Two gripper jaws, each 8.94 mm wide, swing in this part on 3 mm pins 23.8 mm long, which lie across it at x = ±12.2 mm and 9 mm above its underside. The underside bolts to a cylinder body of 32 × 24 mm, whose 9.6 × 0.75 mm channels in the long sides run on here, with M2.5 × 12 cap screws at x ±6.3, y ±8.5; a bush flange 14 mm across and 3 mm high stands up on the centre line with a 6 mm rod through it, and a 3 mm pin stands 4 mm high at (11.5, 7.5). The jaws' arms sweep down to 5 mm above the underside, a part stop needs two M2.5 threads 17 mm apart on top, each jaw can bring 3.9 N·m sideways or 390 N on its pin, and 800 a year run in oil mist.

The sideways moment sets the form: a 9 mm slot between two cheeks 7.5 mm thick, with 0.03 mm of play on each side of a jaw. The slot is 10 mm deep, so its floor clears the sweeping arms by 0.5 mm. The part is milled from 7075 for low mass and nickel plated.

The 3 mm pivot holes run through both cheeks and are reamed in line. An M2 thread from above reaches each pin, so a set screw can lock it and the pin still pushes out by hand.

A 14 mm recess centres the head on the bush flange. The locating hole is 3.1 mm, so it only clocks the head and does not fight the recess. Counterbores 7.5 mm deep leave 7 mm under the screw heads and 5 mm of screw for the body. They also thin the cheek to 1.55 mm beside the slot and to about 0.7 mm at the channel's corner.

CAD program (build123d, mm):

```python
"""Head."""

from math import radians, tan
from build123d import *

PITCH = {1.6: 0.35, 2: 0.4, 2.5: 0.45, 3: 0.5, 5: 0.8}
CLEARANCE = {2: 2.4, 2.5: 2.9, 3: 3.4}
EDGE = 0.15  # edge break
MOUTH = 0.1  # chamfer at the mouth of a hole
LEAD = 0.3  # lead-in of seats and spigots
WIDTH, DEPTH = 32, 24
CORNER = 0.25
CHANNEL_W, CHANNEL_DEPTH = 9.6, 0.75  # for the adapter's centring strip
END_PLAY = 0.15  # of the bush flange in its recess
DOWEL_L = 8
DOWEL_X, DOWEL_Y, DOWEL_SLIP = 11.5, 7.5, 3.1  # clocks the head, which slips over it
REAM_STOCK, REAM_RUNOUT = 0.2, 0.6  # pilot drill under and beyond a blind reamed hole
HEAD_H, HEAD_CHAMFER = 14.5, 2
SLOT_W = 9
SLOT_DEPTH = 10
PIVOT_X, PIVOT_Z, PIVOT_D = 12.2, 9, 3
CHEEK_Y = 8.5  # line of the holes in each cheek's top
HEAD_SCREW, HEAD_SCREW_X = 2.5, 6.3
COUNTERBORE_D, COUNTERBORE_MOUTH_D = 4.9, 5  # an ISO 4762 head has as much play here as its shank in the hole
COUNTERBORE_DEPTH = 7.5
ACCESSORY, SET_SCREW = 2.5, 2
ACCESSORY_L = 5.5
CROSS_HOLE_D, CROSS_HOLE_Z = 1.6, 10.3  # meets the accessory thread
ROD_HOLE = 6.6
BUSH_FLANGE_D, BUSH_FLANGE_T = 14, 3  # also the head's pilot
HEAD_SCREWS = [(i * HEAD_SCREW_X, j * CHEEK_Y) for i, j in ((-1, -1), (1, -1), (1, 1), (-1, 1))]
SET_SCREWS = [(-PIVOT_X, -CHEEK_Y), (PIVOT_X, -CHEEK_Y)]
ACCESSORIES = [(0, -CHEEK_Y), (0, CHEEK_Y)]
CHANNEL_Y = DEPTH / 2 - CHANNEL_DEPTH
CROSS_HOLE_L = CHANNEL_Y - CHEEK_Y
SET_THREAD_L = HEAD_H - PIVOT_Z - PIVOT_D / 4
HANGING = (Align.CENTER, Align.CENTER, Align.MAX)
UP = (0, 0, 1)
DOWN = (0, 0, -1)
FRONT = (0, -1, 0)
REAR = (0, 1, 0)


def facing(normal, *points):
    """Places for holes in a face that looks along normal."""
    return Locations(*[Plane(origin=p, z_dir=normal).location for p in points])


def hole(d, depth, mouth=0.0, angle=45):
    """A hole at each current place, with a chamfer of width mouth at angle to its axis."""
    Cylinder(d / 2, depth, align=HANGING, mode=Mode.SUBTRACT)
    if mouth:
        Cone(d / 2, d / 2 + mouth, mouth / tan(radians(angle)), align=HANGING, mode=Mode.SUBTRACT)


def core_hole(thread, length):
    """Diameter and depth of the drill for a blind thread."""
    return thread - PITCH[thread], length + 2 * PITCH[thread]


def pilot_hole(d, depth):
    """Diameter and depth of the drill for a blind reamed hole."""
    return round(d - REAM_STOCK + 0.01, 1), depth + REAM_RUNOUT


def tapped_hole(thread, length):
    hole(*core_hole(thread, length))
    hole(thread, length, MOUTH)


def reamed_hole(d, depth, mouth=LEAD):
    hole(*pilot_hole(d, depth))
    hole(d, depth, mouth)


def housing_outline(inset=0.0):
    """Plan of base plate, body and head: a rectangle with a channel in each long side."""
    with BuildSketch() as plan:
        Rectangle(WIDTH - 2 * inset, DEPTH - 2 * inset)
        chamfer(plan.vertices(), CORNER)
        with Locations((0, -DEPTH / 2), (0, DEPTH / 2)):
            Rectangle(CHANNEL_W, 2 * (CHANNEL_DEPTH + inset), mode=Mode.SUBTRACT)
        if not inset:
            rows = plan.vertices().filter_by_position(Axis.X, -CHANNEL_W, CHANNEL_W).group_by(Axis.Y)
            chamfer(rows[0] + rows[-1], EDGE)
    return plan.sketch


with BuildPart() as head:
    extrude(housing_outline(), HEAD_H)
    levels = head.edges().group_by(Axis.Z)
    chamfer(levels[0] + levels[-1], EDGE)

    # Two chamfered cheeks with the jaw slot between them
    with BuildSketch(Plane.YZ) as cheeks:
        Rectangle(DEPTH, HEAD_H, align=(Align.CENTER, Align.MIN))
        chamfer(cheeks.vertices().group_by(Axis.Y)[-1], HEAD_CHAMFER)
        with Locations((0, HEAD_H)):
            Rectangle(SLOT_W, 2 * SLOT_DEPTH, mode=Mode.SUBTRACT)
        chamfer(cheeks.vertices().group_by(Axis.Y)[-1].sort_by(Axis.X)[1:3], LEAD)
    extrude(amount=WIDTH, both=True, mode=Mode.INTERSECT)

    # Pivots and their set screws
    for normal, side in ((FRONT, -1), (REAR, 1)):
        with facing(normal, *[(x, side * DEPTH / 2, PIVOT_Z) for x in (-PIVOT_X, PIVOT_X)]):
            hole(PIVOT_D, DEPTH / 2, EDGE)
        with facing(normal, (0, side * CHANNEL_Y, CROSS_HOLE_Z)):
            hole(CROSS_HOLE_D, CROSS_HOLE_L)
    with facing(UP, *[(x, y, HEAD_H) for x, y in SET_SCREWS]):
        tapped_hole(SET_SCREW, SET_THREAD_L)

    # Accessory threads and the screws into the body
    with facing(UP, *[(x, y, HEAD_H) for x, y in ACCESSORIES]):
        tapped_hole(ACCESSORY, ACCESSORY_L)
    with facing(UP, *[(x, y, HEAD_H) for x, y in HEAD_SCREWS]):
        hole(CLEARANCE[HEAD_SCREW], HEAD_H)
        hole(COUNTERBORE_D, COUNTERBORE_DEPTH, (COUNTERBORE_MOUTH_D - COUNTERBORE_D) / 2)

    # Pilot on the bush, way for the rod, locating pin
    with facing(DOWN, (0, 0, 0)):
        hole(BUSH_FLANGE_D, BUSH_FLANGE_T + END_PLAY, LEAD)
        hole(ROD_HOLE, HEAD_H - SLOT_DEPTH)
    with facing(DOWN, (DOWEL_X, DOWEL_Y, 0)):
        reamed_hole(DOWEL_SLIP, DOWEL_L / 2 + LEAD)

result = head.part
```
